- Carries an air piston's push through a bellows into a vacuum gate valve: 18 mm of stroke, 250,000 cycles.
- Datum: the plane where the bellows ends on the stem. Positive is toward the piston, in air; negative is in vacuum.
- Bellows: 27 mm outside, 15 mm inside, 0.1 mm plies, welded helium tight. It must breathe through the guide bush. The tube round it has a 29 mm bore.
- Guide bush: 10 mm bore, covering +20 to +30 mm when shut and +2 to +12 mm when open.
- Piston rod: a 10 mm socket from +47 to +50 mm, then an M6 thread.
- Drive link: a fork with a 3.2 mm gap and a 4 mm pin at -25 mm. Its round ends reach 4.5 mm behind the pin.
- Load: up to an estimated 460 N near the shut end, where the link leans 31°; 1,040 N if the linkage jams as it starts to close, at 35°.
- 1e-8 mbar; 400 a year.

The stem is part of the vacuum wall, so I make shank, disc and tongue in one piece, with no joint that could leak.

In a jam the link pushes sideways with 1,040 × tan 35° = 728 N, 27 mm in front of the bush. The shank then bears 728 × 27 / (π × 9.94³ / 32) = 204 MPa, about where annealed 304 yields, so I use aged 17-4PH.

The shank is 9.94 mm, to slide in the bush. A flat 0.37 mm deep along it lets the bellows breathe. It faces along the link pin's axis, away from the side load.

The disc is 3 mm thick, but its rim thins to a lip 0.5 mm thick and 2 mm high. A heavy edge would draw the heat away from the bellows' thin ply during welding.

The front is milled to a 3 mm tongue with a round end. At the back the shank's end centres in the rod's socket, so the M6 thread only has to clamp. A relief ends the thread.

The part in build123d (millimetres):

```python
"""Stem."""

from math import acos, atan2, cos, radians, sin, sqrt
from build123d import *

PORT_X = 133
FLANGE_T = 13
STEM_Y, ANCHOR_Y, ANCHOR_H = -26, -38.5, 6
UPPER_L, DRIVE_AT, SPACER_AT, LOWER_L, STEM_LINK_L = 66, 20, 39, 43.5, 13
STEM_TONGUE_T = 3
FORK_ROOM = 5.8
FIT = 0.03
LINK_PIN = 4
PULL_X = -36
TOGGLE_L = 8
TOGGLE_SHUT = 8
GATE_PINS_X = -0.75
STEM_D = 10
STEM_L = 50
STEM_THREAD = (6, 9)
BELLOWS_D = 27
BELLOWS_AT = -2
STEM_DISC_T = 3
VENT_DEPTH, VENT_W, VENT_AT = 0.4, 6, 6  # a flat on the stem lets the bellows breathe through the bush
LIP_H = 2
LIP_T = 0.5
CARRIAGE_X = PORT_X + GATE_PINS_X - TOGGLE_L * sin(radians(TOGGLE_SHUT))
ANCHOR, PULL = Vector(ANCHOR_H - FLANGE_T, ANCHOR_Y), Vector(CARRIAGE_X + PULL_X, 0)
SPAN = (PULL - ANCHOR).length
CRANK = atan2(-ANCHOR_Y, PULL.X - ANCHOR.X) - acos((UPPER_L**2 + SPAN**2 - LOWER_L**2) / (2 * UPPER_L * SPAN))
DRIVE, SPACER, KNEE = (ANCHOR + Vector(cos(CRANK), sin(CRANK)) * r for r in (DRIVE_AT, SPACER_AT, UPPER_L))
STEM_EYE = Vector(DRIVE.X - sqrt(STEM_LINK_L**2 - (DRIVE.Y - STEM_Y) ** 2), STEM_Y)
BACK_X = -2 * FLANGE_T
STEM_NOSE = STEM_EYE.X - BACK_X + BELLOWS_AT
DOWN = (Align.CENTER, Align.CENTER, Align.MAX)
SIDES = (1, -1)


def turned(outline):
    """A piece turned about z from its half section of (radius, height)."""
    with BuildPart() as piece:
        with BuildSketch(Plane.XZ):
            Polygon(*outline, align=None)
        revolve(axis=Axis.Z)
    return piece.part


def stem_outline():
    """From the face of the bellows disc; the tongue is toward -z."""
    r, (d, length) = (STEM_D - 2 * FIT) / 2, STEM_THREAD
    shoulder, tip, lip = STEM_L, -STEM_NOSE - STEM_D / 2, BELLOWS_D / 2
    return [(0, tip), (STEM_D / 2, tip), (STEM_D / 2, -STEM_DISC_T), (lip - LIP_H, -STEM_DISC_T), (lip - LIP_H, -LIP_T), (lip, -LIP_T), (lip, 0),
            (r, 0), (r, shoulder - 0.8), (r - 0.4, shoulder), (d / 2 - 0.8, shoulder),
            (d / 2 - 0.8, shoulder + 2), (d / 2, shoulder + 2), (d / 2, shoulder + length - 0.7), (d / 2 - 0.7, shoulder + length), (0, shoulder + length)]


with BuildPart() as stem:
    add(turned(stem_outline()))
    with Locations(*[(s * (STEM_TONGUE_T + STEM_D) / 2, 0, FORK_ROOM - STEM_NOSE) for s in SIDES]):
        Box(STEM_D, STEM_D, 2 * STEM_D, align=DOWN, mode=Mode.SUBTRACT)
    with BuildSketch(Plane.YZ.offset(-STEM_D / 2)):  # round end of the tongue
        with Locations((0, -STEM_NOSE)):
            Rectangle(STEM_D, STEM_D, align=(Align.CENTER, Align.MAX))
            Circle(STEM_D / 2, mode=Mode.SUBTRACT)
            Circle(LINK_PIN / 2)
    extrude(amount=STEM_D, mode=Mode.SUBTRACT)
    with BuildSketch(Plane.YZ.offset(STEM_D / 2 - VENT_DEPTH)):
        SlotCenterPoint((0, STEM_L), (0, VENT_AT), VENT_W)
    extrude(amount=VENT_DEPTH, mode=Mode.SUBTRACT)

result = stem.part
```
